A small blower must push its air along the fins of an 8 W video transmitter on a drone's tail, and this cover guides it. Heights count from the cradle that both stand on, and x from the aircraft's centre, forward. The blower, 20 mm square and 6 high, is centred at x = -122; it draws from above and blows aft, through an outlet 11 wide from z = 1 to 5. The transmitter is 20 wide and 9 high, runs aft from x = -138 to -214, and has its fins on top. Two pairs of thin leads come from ahead at y = ±3, over the blower, at z = 7.3. The cradle is 32 wide and takes 2.2 x 19 thread-forming screws up to 8 mm deep at x = -166 and -111, y = ±13. Drizzle is possible; 150 a year.

Without a barrier the blower would draw its own warm air back in, so the cover is a duct with a baffle. I print it in PA12 powder, 66 long, 32 wide and 12 high.

A channel 21.2 wide runs through from end to end under a 1.5 mm roof. That leaves 0.6 mm beside the transmitter and 1.5 mm above its fins, so the air keeps to the fins. The baffle comes down from the roof between blower and transmitter to z = 5.5: air passes under it from the outlet, and two notches pass the leads. The roof is closed and reaches 6 mm ahead of the blower. Three slots of 3 x 15 mm in it would feed the inlet by a shorter way, but they would lie straight above it, and drizzle would fall into the blower. So the blower draws through the open front end: 21.2 x 4.5 mm above it, less the leads, leaves about 88 mm², twice the 44 mm² of its outlet. Fast flight can still drive a few drops in from ahead, so the blower should be bought with its coil and board coated.

The cover reaches only 34 mm over the transmitter and leaves the rest in open air. The side walls are solid enough for four 2.4 mm holes over their full height, so 7 mm of each screw enters the cradle.

The part in FreeCAD (millimetres):

```python
"""Transmitter cover."""

import FreeCAD as App
import Part
from FreeCAD import Vector

SIDES = (1, -1)
M2_FREE = 2.4
CRADLE_HALF = 16
VTX_HALF = 10
FAN_X = -122
FAN_SIZE = 20
FAN_H = 6
HOOD_X, HOOD_H, HOOD_ROOF, HOOD_LEADS = (-172, -106), 12, 1.5, 3
HOOD_SCREWS = [(x, side * 13) for x in (-166, -111) for side in SIDES]


def about(size, middle=0):
    return middle - size / 2, middle + size / 2


def block(x, y, z):
    return Part.makeBox(x[1] - x[0], y[1] - y[0], z[1] - z[0], Vector(x[0], y[0], z[0]))


def holes(d, points, span):
    low, high = span
    return [Part.makeCylinder(d / 2, high - low, Vector(x, y, low)) for x, y in points]


piece = block(HOOD_X, about(2 * CRADLE_HALF), (0, HOOD_H))
piece = piece.makeFillet(3, [e for e in piece.Edges if abs(e.CenterOfMass.z - HOOD_H / 2) < 0.01])
piece = piece.makeChamfer(1, [e for e in piece.Edges if e.CenterOfMass.z > HOOD_H - 0.01])
# The roof is closed against drizzle; the fan draws through the channel's open front end
piece = piece.cut(block(HOOD_X, about(2 * VTX_HALF + 1.2), (0, HOOD_H - HOOD_ROOF)))
# A baffle parts the fan's inlet from its outlet, so that the air runs along the transmitter's fins
baffle = about(1.5, FAN_X - FAN_SIZE / 2 - 1.5)
piece = piece.fuse(block(baffle, about(2 * CRADLE_HALF - 2), (FAN_H - 0.5, HOOD_H - HOOD_ROOF / 2)))
piece = piece.removeSplitter()
for side in SIDES:
    piece = piece.cut(block(baffle, about(4, side * HOOD_LEADS), (0, FAN_H + 2.4)))
piece = piece.cut(holes(M2_FREE, HOOD_SCREWS, (0, HOOD_H)))

result = piece.removeSplitter()
Part.show(result)
```
